This insulating part carries a transformer's windings on a core leg 50 x 90 mm and holds its terminals. Take the leg's axis and the lower yoke's face as datum: the core's windows run from 25 to 50 mm sideways and are 75 mm high, with a 0.3 mm paper liner in each, 110 mm deep, whose lips lie between part and yokes from 43.6 mm outwards; an upper yoke, 90 mm deep, is then lowered on. The coil is up to 16 mm thick and 69 mm high. Terminals at 7.5 mm pitch stand above the coil on both 50 mm sides, their backs 52 mm from the axis. Each has a latch 5.8 mm wide and 3.2 mm deep, 1.4 mm behind its back, that hooks over a band and catches 10.2 mm lower, and passes on a 60 N wire pull. The terminals' undersides lie 15.8 mm below the band's top at the back and 18.3 mm at the front, 22 mm further out. Up to eight sleeved leads a side, 2.5 mm thick, rise to them. Hot spots reach 120 °C; the unit is varnished and baked. 10,000 are made yearly.

The part must insulate, stay stiff when hot and hold latches, so it is moulded in PA6-GF30 V0. The mould's halves form the winding space, and slides form the bore and the pockets.

The bore is narrowest at mid-height, 0.35 mm over the leg, and opens to 1 mm at its mouths, which is the slides' draft. The tube's wall is 1.1 to 2.1 mm. Flanges 2.5 mm thick at the parting line, thinned by the draft to 1.8 mm (lower) and 1.6 mm (upper) at their tips, and 74 mm apart over their outer faces leave 69 mm for the coil. At 98 mm wide they clear the outer legs by 1 mm.

The upper flange has eight slots a side, 3.1 mm wide and flared outwards, so leads can be laid in. Above it stand two rails with 14 pockets each, 6.1 mm wide, in a band 10 mm high that the latches catch under. Eleven gussets brace each rail against the wire pull. The yoke passes between the rails.

CAD program (CadQuery, mm):

```python
"""Bobbin. z = 0 is the lower flange's outer face, 0.3 mm above the lower yoke's face."""

import cadquery as cq
from math import radians, tan

DRAFT = 0.5
SLOPE = tan(radians(DRAFT))
LEG = 25
STACK = 90
CORE_W = 6 * LEG
BOBBIN_H, BORE_PLAY = 74, 0.35
TUBE = (54, 94.6, 2)  # width, depth, corner radius
FLANGE_W, FLANGE_D, FLANGE_R, FLANGE_T, FLANGE_EDGE = 98, 150, 10, 2.5, 0.6
PITCH, POCKETS, POCKET_W = 7.5, 14, 6.1
LEAD_SLOTS, LEAD_SLOT_W, FINGER_R = 8, 3.1, 1.5
RIB_T, GUSSETS, GUSSET_H, GUSSET_Y, GUSSET_R = 1.2, 11, 3.6, 70, 3
RAIL_W, RAIL_H, RAIL_R = POCKETS * PITCH + RIB_T, 22, 1.8
WALL_Y, RIB_Y, BAND_Y = TUBE[1] / 2, 50.8, 52
BAND_Z, BAND_H = 10, 10
RELIEF_X, RELIEF_H = 43, 1  # the liner's lip passes under the rail's ends


def both_sides(half):
    """A symmetric outline from its right half."""
    return [*half, *[(-x, y) for x, y in reversed(half)]]


def facing_down(z):
    return cq.Plane(origin=(0, 0, z), xDir=(-1, 0, 0), normal=(0, 0, -1))


def drafted_plan(width, depth, radius):
    """Rounded rectangle whose sides draw away from the bobbin's parting line; the coil follows it."""
    corner = width / 2 - depth / 2 * SLOPE
    outline = both_sides([(corner, -depth / 2), (width / 2, 0), (corner, depth / 2)])
    return cq.Sketch().polygon([*outline, outline[0]]).vertices(">Y or <Y").fillet(radius)


def flange(slotted):
    """Half a flange, its outer face on z = 0. The slotted one has fingers that guide the leads."""
    tip = FLANGE_D / 2
    rise = (tip - WALL_Y) * SLOPE
    half = cq.Workplane("XY").placeSketch(drafted_plan(FLANGE_W, FLANGE_D, FLANGE_R)).extrude(FLANGE_T)
    if slotted:
        slot = (
            cq.Workplane("XY")
            .polyline(both_sides([(LEAD_SLOT_W / 2, WALL_Y), (LEAD_SLOT_W / 2 + rise, tip)]))
            .close()
            .extrude(FLANGE_T)
            .val()
        )
        slots = cq.Workplane("XY").rarray(PITCH, 1, LEAD_SLOTS, 1).eachpoint(lambda loc: slot.moved(loc))
        half = (
            half.cut(slots)
            .edges("|Z")
            .filter(lambda e: e.Center().y > tip - 0.01 and abs(e.Center().x) < LEAD_SLOTS * PITCH / 2)
            .fillet(FINGER_R)
        )
    outer = [(WALL_Y, 0), (tip, rise)] if slotted else [(tip, 0)]
    side = (
        cq.Workplane("YZ")
        .polyline([(0, 0), *outer, (tip, FLANGE_T - tip * SLOPE), (0, FLANGE_T)])
        .close()
        .extrude(FLANGE_W, both=True)
    )
    return (
        half.intersect(side)
        .faces(">Z")
        .edges()
        .filter(lambda e: e.Center().y > WALL_Y + 1 or abs(e.Center().x) > RELIEF_X)
        .fillet(FLANGE_EDGE)
    )


def rail():
    """Row of pockets for the terminals' latches, standing on z = 0."""
    back = (STACK + BORE_PLAY) / 2
    rib_plan = (
        cq.Workplane("XY", origin=(0, 0, -1))
        .polyline(both_sides([(RIB_T / 2, WALL_Y), (RIB_T / 2 - (GUSSET_Y - WALL_Y) * SLOPE, GUSSET_Y)]))
        .close()
        .extrude(BAND_Z + 1)
    )
    rib = (
        cq.Workplane("YZ", origin=(-RIB_T / 2, 0, 0))
        .polyline([(WALL_Y, -1), (GUSSET_Y, -1), (GUSSET_Y, 0), (RIB_Y, GUSSET_H), (RIB_Y, BAND_Z), (WALL_Y, BAND_Z)])
        .close()
        .extrude(RIB_T)
        .edges(cq.selectors.NearestToPointSelector((0, RIB_Y, GUSSET_H)))
        .fillet(GUSSET_R)
        .intersect(rib_plan)
        .val()
    )
    ribs = cq.Workplane("XY").rarray(PITCH, 1, GUSSETS, 1).eachpoint(lambda loc: rib.moved(loc))

    wall = (
        cq.Workplane("XZ", origin=(0, back, 0))
        .polyline(both_sides([(RELIEF_X, 0), (RELIEF_X, RELIEF_H), (RAIL_W / 2, RELIEF_H), (RAIL_W / 2, RAIL_H)]))
        .close()
        .extrude(back - WALL_Y)
        .edges("|Y and >Z")
        .fillet(RAIL_R)
    )

    # stepped frame round the end pockets
    end, step = RAIL_W / 2, RELIEF_H + RIB_T
    frame = (
        cq.Workplane("XZ", origin=(0, WALL_Y, 0))
        .polyline(
            [
                (RELIEF_X - RIB_T, -RIB_T),
                (RELIEF_X, -RIB_T),
                (RELIEF_X, RELIEF_H),
                (end, RELIEF_H),
                (end, BAND_Z),
                (end - RIB_T, BAND_Z),
                (end - RIB_T, step),
                (end - PITCH, step),
                (end - PITCH, BAND_Z),
                (end - PITCH - RIB_T, BAND_Z),
                (end - PITCH - RIB_T, step),
                (RELIEF_X - RIB_T, step),
            ]
        )
        .close()
        .extrude(WALL_Y - RIB_Y)
    )

    band = (
        cq.Workplane("XY", origin=(0, 0, BAND_Z))
        .polyline(both_sides([(RAIL_W / 2, WALL_Y), (RAIL_W / 2 - (BAND_Y - WALL_Y) * SLOPE, BAND_Y)]))
        .close()
        .extrude(BAND_H)
    )
    pockets = (
        cq.Workplane(facing_down(BAND_Z + BAND_H))
        .center(0, (WALL_Y + RIB_Y) / 2)
        .rarray(PITCH, 1, POCKETS, 1)
        .rect(POCKET_W, RIB_Y - WALL_Y)
        .extrude(BAND_H, taper=DRAFT, combine=False)
    )
    return wall.union(frame).union(frame.mirror("YZ")).union(ribs).union(band).cut(pockets)


def bore():
    """The bobbin's bore, narrowest at its middle."""
    mouth = BORE_PLAY + BOBBIN_H * SLOPE
    room = (
        cq.Workplane("XY")
        .rect(2 * LEG + mouth, STACK + mouth)
        .extrude(BOBBIN_H / 2, taper=DRAFT)
        .mirror("XY", (0, 0, BOBBIN_H / 2), union=True)
    )
    # the upper yoke lies between the rails
    gap = (
        cq.Workplane("YZ", origin=(0, 0, BOBBIN_H))
        .polyline(both_sides([((STACK + mouth) / 2, 0), ((STACK + mouth) / 2 + RAIL_H * SLOPE, RAIL_H)]))
        .close()
        .extrude(CORE_W / 2, both=True)
    )
    return room.union(gap)


half = (
    flange(slotted=False)
    .union(flange(slotted=True).rotate((0, 0, 0), (0, 1, 0), 180).translate((0, 0, BOBBIN_H)))
    .union(rail().translate((0, 0, BOBBIN_H)))
)
tube = cq.Workplane("XY").placeSketch(drafted_plan(*TUBE)).extrude(BOBBIN_H)
bobbin = (
    half.mirror("XZ", union=True)  # the other half, with its rail
    .union(tube)
    .cut(bore())
)

result = bobbin
```
